Under the quadcopter's hub run two 10 mm rails that carry camera, battery and landing gear. This part hangs a rail from the hub plate at one point.

Datum is the rail's axis, 14.5 mm below the plate. The rail doesn't touch the part: it sits in a rubber ring that needs a 14 mm round seat, 7 mm long, with flat faces at both ends. The ring's flange is 20 mm across. Two 2.5 mm thread-forming screws come down through the plate, 6.5 mm to each side of the axis, and reach 6.25 mm below its underside.

A landing on one skid pushes the rail up with 123 N at the worst hanger, or pulls it down with 81 N. It works outdoors and is shaken by motors all its life. 12,000 a year.

At 12,000 a year a small moulding pays for its tool, and PA6-GF30 holds thread-forming screws well, so no inserts are needed.

The body is a ring, 22 mm outside and 14 mm inside. Its 4 mm wall gives the rubber flange a full face to bear on. Two legs, 6 mm wide, rise from it straight under the screws, so the 81 N pull goes up as about 40 N a screw with little bending. The 123 N push goes into the plate through the legs' flat tops.

Each leg has a 2.15 mm pilot hole 7 mm deep, a little more than the screw's reach, with 1.9 mm of wall at each side of it.

The mould parts through the middle of the 7 mm width, with 1 degree of draft to both sides on all but the bore. That stays straight as the rubber's seat, and is short enough to come off its core. One slide from above forms both seats and both pilot holes.

The model, in CadQuery:

```python
"""Rail hanger. The rail's axis is the z axis, and the plate lies toward +y."""

import cadquery as cq

LOWER_Z = 202  # underside of the hub plate; this and RAIL_Z are heights above the ground
PILOT_D, PILOT_DEPTH = 2.15, 7  # cored hole for the 2.5 mm screw in glass-filled nylon
RAIL_Z = 187.5
HANGER_W = 7
HANGER_D = 22
HANGER_BORE = 14
HANGER_SCREW_X, HANGER_BOSS_W = 6.5, 6
DRAFT = 1

HANGER_H = LOWER_Z - RAIL_Z

seat = cq.Workplane("ZX", origin=(0, HANGER_H, 0))

# extruded to both sides of the parting plane z = 0, with draft
hanger = (
    cq.Workplane("XY")
    .circle(HANGER_D / 2)
    .extrude(HANGER_W / 2, both=True, taper=DRAFT)
    .pushPoints([(-HANGER_SCREW_X, HANGER_H), (HANGER_SCREW_X, HANGER_H)])
    .rect(HANGER_BOSS_W, 2 * HANGER_H)
    .extrude(HANGER_W / 2, both=True, taper=DRAFT)
)
hanger = (
    hanger
    .cut(seat.rect(2 * HANGER_W, 2 * HANGER_D).extrude(2 * HANGER_H))  # flat seats, formed by the slide
    .cut(cq.Workplane("XY").circle(HANGER_BORE / 2).extrude(HANGER_W, both=True))
    .copyWorkplane(seat)
    .pushPoints([(0, -HANGER_SCREW_X), (0, HANGER_SCREW_X)])
    .hole(PILOT_D, PILOT_DEPTH)
)

result = hanger
```
